This insulating carrier holds two brushes against the 9 mm commutator of a 12 V motor: 3.8 A, 14 A for seconds when stalled, and hot. It also sets the can's magnets square to the brushes. 50,000 a year.

Datum: motor axis, and the lid that closes the front; depths run back from it.

- Brushes: 4 wide, 5 deep, on 0° and 180°, backs at R9.8, with a 1 mm notch at R7.5. During assembly a wire holds each 0.8 mm back.
- Springs: 3.4 across, 3.3 long.
- Terminals: 0.46 thick, 4.8 deep, inner face X±13.1, Y−2 to 6.1.
- M2.5 screws: R11, 130° and 310°. M3 through-bolts: R14.2, 90° and 270°.
- Can: 34.1 bore, with a 3 mm keyway to R18.1 at 0°.
- Commutator hooks begin at depth 7.4.

Heat from brushes and a stall rules out soft plastics, so I mould it in PA6 with 30 % glass.

A 1.5 mm disc of 33.6 mm carries two open-topped boxes, 5.2 mm deep, so brushes, springs and terminals all drop in from the front before the lid closes them. The whole is 6.7 mm deep and stays 0.7 mm clear of the hooks. Each box is 4.2 mm wide, which lets the brush slide with 0.2 mm of play, and has a gap at its back for the terminal.

Notches through the box walls at R8.3 take the wires that hold the brushes back. A tapered key, 2.6 mm wide, enters the can's keyway, so the can fits in one position only.

Two sleeves carry the screws' clamping force past the boxes. A 0.6 mm flat on the rim keeps the gate's stub off the can.

The model, in FreeCAD:

```python
"""Brush holder."""

import math
import FreeCAD as App
import Part
from FreeCAD import Vector

DRAFT, CORE_DRAFT, PLASTIC_DRAFT = 1, 2, 0.6
M3_CLEAR = 3.4
M2_5_CLEAR = 3
KEYWAY_W = 3
KEYWAY_R = 18.1
KEY_PLAY = 0.4
BOLT_R = 14.2
HOLDER_SCREW_R = 11
HOLDER_SCREW_ANGLE = 130
LID_HOLE = 11
HOLDER_D, HOLDER_T, HOLDER_WALL, SLEEVE_D = 33.6, 1.5, 1.4, 5.6
GATE_FLAT = 0.6  # in the holder's rim, so that the gate's vestige clears the can
BRUSH_W = 4
BRUSH_H = 5
BRUSH_PLAY = 0.2
HOLD_BACK_X, HOLD_BACK_W, HOLD_BACK = 7.5, 1, 0.8  # a wire through notches in box and brush holds it back so far while the armature goes in
HOLDER_DEPTH = BRUSH_H + BRUSH_PLAY
TERMINAL_X = 13.1
TERMINAL_T = 0.46
TERMINAL_Y = (-2, 6.1)
TERMINAL_GAP = 1.2
CORNER_R = 0.001  # inner corners of the brush boxes at their foot; they widen upwards with the draft


def slope(angle):
    return math.tan(math.radians(angle))


def polar(radius, angle, centre=(0, 0)):
    return centre[0] + radius * math.cos(math.radians(angle)), centre[1] + radius * math.sin(math.radians(angle))


def opposite(radius, angle, centre=(0, 0)):
    return [polar(radius, angle, centre), polar(radius, angle + 180, centre)]


HOLDER_SCREWS = opposite(HOLDER_SCREW_R, HOLDER_SCREW_ANGLE)


def post(radius, height, draft=CORE_DRAFT):
    """Radii and height of a drafted boss or core pin, from its size at the tip."""
    return radius + height * slope(draft), radius, height


def tapered_block(x, y, length, width, height, draft):
    """Block on the plate's upper plane, up or down from there, narrowing on all sides."""
    sections = []
    for inset, z in ((0, -HOLDER_DEPTH), (abs(height) * slope(draft), -HOLDER_DEPTH + height)):
        x1, x2 = x + inset, x + length - inset
        y1, y2 = y + inset, y + width - inset
        sections.append(Part.makePolygon([Vector(x1, y1, z), Vector(x2, y1, z), Vector(x2, y2, z), Vector(x1, y2, z), Vector(x1, y1, z)]))
    return Part.makeLoft(sections, True, True)


half, back = (BRUSH_W + BRUSH_PLAY) / 2, TERMINAL_X + TERMINAL_T
low, high = TERMINAL_Y[0] - BRUSH_PLAY / 2, TERMINAL_Y[1] + BRUSH_PLAY / 2
mouth = LID_HOLE / 2 + 0.1


def box_section(inset, z):
    """Outline of a brush box's long wall, drawn in by the draft."""
    r = inset + CORNER_R
    cx, cy_low, cy_high = back - CORNER_R, low + CORNER_R, high - CORNER_R
    start = Vector(mouth + inset, -half - inset, z)
    outside = Part.makePolygon([
        start,
        Vector(mouth + inset, -half - HOLDER_WALL + inset, z),
        Vector(back + HOLDER_WALL - inset, -half - HOLDER_WALL + inset, z),
        Vector(back + HOLDER_WALL - inset, high + 1 - inset, z),
        Vector(back - 0.9 + inset, high + 1 - inset, z),
        Vector(back - 0.9 + inset, high + inset, z),
        Vector(cx, cy_high + r, z),
    ])
    upper = Part.Arc(Vector(cx, cy_high + r, z), Vector(*polar(r, 45, (cx, cy_high)), z), Vector(cx + r, cy_high, z))
    side = Part.LineSegment(Vector(cx + r, cy_high, z), Vector(cx + r, cy_low, z))
    lower = Part.Arc(Vector(cx + r, cy_low, z), Vector(*polar(r, -45, (cx, cy_low)), z), Vector(cx, cy_low - r, z))
    end = Part.LineSegment(Vector(cx, cy_low - r, z), start)
    return Part.Wire(outside.Edges + [c.toShape() for c in (upper, side, lower, end)])


bottom = -HOLDER_DEPTH - HOLDER_T
plate = Part.makeCone(HOLDER_D / 2 - HOLDER_T * slope(DRAFT), HOLDER_D / 2, HOLDER_T, Vector(0, 0, bottom))
flat = -HOLDER_D / 2 + GATE_FLAT
gate = Part.Face(Part.makePolygon([
    Vector(flat - 2 * GATE_FLAT, -HOLDER_D / 2, bottom),
    Vector(flat + HOLDER_T * slope(DRAFT), -HOLDER_D / 2, bottom),
    Vector(flat, -HOLDER_D / 2, -HOLDER_DEPTH),
    Vector(flat - 2 * GATE_FLAT, -HOLDER_D / 2, -HOLDER_DEPTH),
    Vector(flat - 2 * GATE_FLAT, -HOLDER_D / 2, bottom),
])).extrude(Vector(0, HOLDER_D, 0))
plate = plate.cut(gate)

# key for the can, tapered to lead it on
key = tapered_block(KEYWAY_R - KEY_PLAY - KEYWAY_W, -(KEYWAY_W - KEY_PLAY) / 2, KEYWAY_W, KEYWAY_W - KEY_PLAY, -HOLDER_T, 10)
holder = plate.fuse(key).removeSplitter()

# brush boxes, each with a gap for its terminal
walls = [
    Part.makeLoft([box_section(0, -HOLDER_DEPTH), box_section(HOLDER_DEPTH * slope(PLASTIC_DRAFT), 0)], True, True),
    tapered_block(mouth, half, back - TERMINAL_GAP - mouth, HOLDER_WALL, HOLDER_DEPTH, PLASTIC_DRAFT),
]
walls += [wall.mirror(Vector(0, 0, 0), Vector(1, 0, 0)) for wall in walls]

# notches for the hold-back wires
notch_h = HOLD_BACK_W + BRUSH_PLAY / 2
cuts = []
for x, y in opposite(HOLD_BACK_X + HOLD_BACK, 0):
    cuts.append(Part.makeBox(HOLD_BACK_W, 2 * (half + HOLDER_WALL), notch_h, Vector(x - HOLD_BACK_W / 2, y - half - HOLDER_WALL, -notch_h)))

sleeves = []
for x, y in HOLDER_SCREWS:
    sleeves.append(Part.makeCone(*post(SLEEVE_D / 2, HOLDER_DEPTH, DRAFT), Vector(x, y, -HOLDER_DEPTH)))
    cuts.append(Part.makeCone(M2_5_CLEAR / 2 - 0.1, M2_5_CLEAR / 2, HOLDER_DEPTH + HOLDER_T, Vector(x, y, bottom)))
holder = holder.fuse(walls + sleeves).removeSplitter()

cuts.append(Part.makeCylinder(LID_HOLE / 2, HOLDER_T, Vector(0, 0, bottom)))
r = (M3_CLEAR + 0.2) / 2
slot_end = Part.Arc(Vector(-r, BOLT_R, bottom), Vector(0, BOLT_R - r, bottom), Vector(r, BOLT_R, bottom)).toShape()
slot_sides = Part.makePolygon([
    Vector(r, BOLT_R, bottom),
    Vector(r, 1.5 * BOLT_R, bottom),
    Vector(-r, 1.5 * BOLT_R, bottom),
    Vector(-r, BOLT_R, bottom),
])
slot = Part.Face(Part.Wire([slot_end] + slot_sides.Edges)).extrude(Vector(0, 0, HOLDER_T))
cuts += [slot, slot.rotated(Vector(0, 0, 0), Vector(0, 0, 1), 180)]

result = holder.cut(cuts).removeSplitter()
Part.show(result)
```
